Each finger of a prosthetic hand bends at a middle joint, and this part is that joint's bearing. The hand has four such joints, so 1,200 are needed a year.
- A hardened pin, 2.5 mm in diameter, is fixed across a metal fork that is 11 mm wide inside.
- The moving fingertip link is plastic, with a hub 10.7 mm wide. Its hub has two walls, each 1.8 mm thick, with a 5.0 mm bore.
- Between the walls a return spring with an inside diameter of 5.8 mm needs something to sit on.
- The joint swings through about 101° and carries up to 260 N across the pin.
- The plastic hub must not rub on the fork.
- There are no seals, and a clinic will not oil it often.

A plastic hub would wear oval on a 2.5 mm pin, so the pin runs in phosphor bronze, which tolerates scarce oil. It is a plain tube, turned from bar and bored in one setting.

The bore is 2.55 mm, 0.05 mm over the pin. Across the full length, 260 N gives 260 / (2.5 x 10.9) = 9.5 MPa. The outside is 5.03 mm, a 0.03 mm press in the hub's two walls, and both ends are chamfered over 0.3 mm so that the bush doesn't shave the plastic on its way in.

A length of 10.9 mm leaves 0.1 mm of float in the fork and stands 0.1 mm proud of the hub at each side, so bronze takes the side rub. The same outside diameter passes between the walls as the spring's arbor, nearly 0.4 mm clear of the coils all round with the finger open. Bending the joint by 101° winds the spring's ten coils tighter, to about 5.63 mm inside, which still leaves 0.3 mm.

The part in FreeCAD (millimetres):

```python
"""Middle bush. Bearing of the middle joint, and arbor of the return spring."""

import FreeCAD as App
import Part
from FreeCAD import Vector

PLAY = 0.05  # of running fits
PRESS = 0.03  # of press fits between made pieces
LEAD_IN = 0.3
MIDDLE_PIN = 2.5
MIDDLE_FORK_HALF = 5.5
BUSH_D = 5


def turned(*points):
    """Revolves a profile of diameters and heights about z."""
    profile = [Vector(d / 2, 0, z) for d, z in points]
    face = Part.Face(Part.makePolygon(profile + profile[:1]))
    return face.revolve(Vector(0, 0, 0), Vector(0, 0, 1), 360)


BUSH_LENGTH = 2 * (MIDDLE_FORK_HALF - PLAY)
MIDDLE_BUSH = [(BUSH_D - 0.6, BUSH_LENGTH), (BUSH_D + PRESS, BUSH_LENGTH - LEAD_IN), (BUSH_D + PRESS, LEAD_IN), (BUSH_D - 0.6, 0)]

bush = turned(*MIDDLE_BUSH, (MIDDLE_PIN + PLAY, 0), (MIDDLE_PIN + PLAY, BUSH_LENGTH))

result = bush
Part.show(result)
```
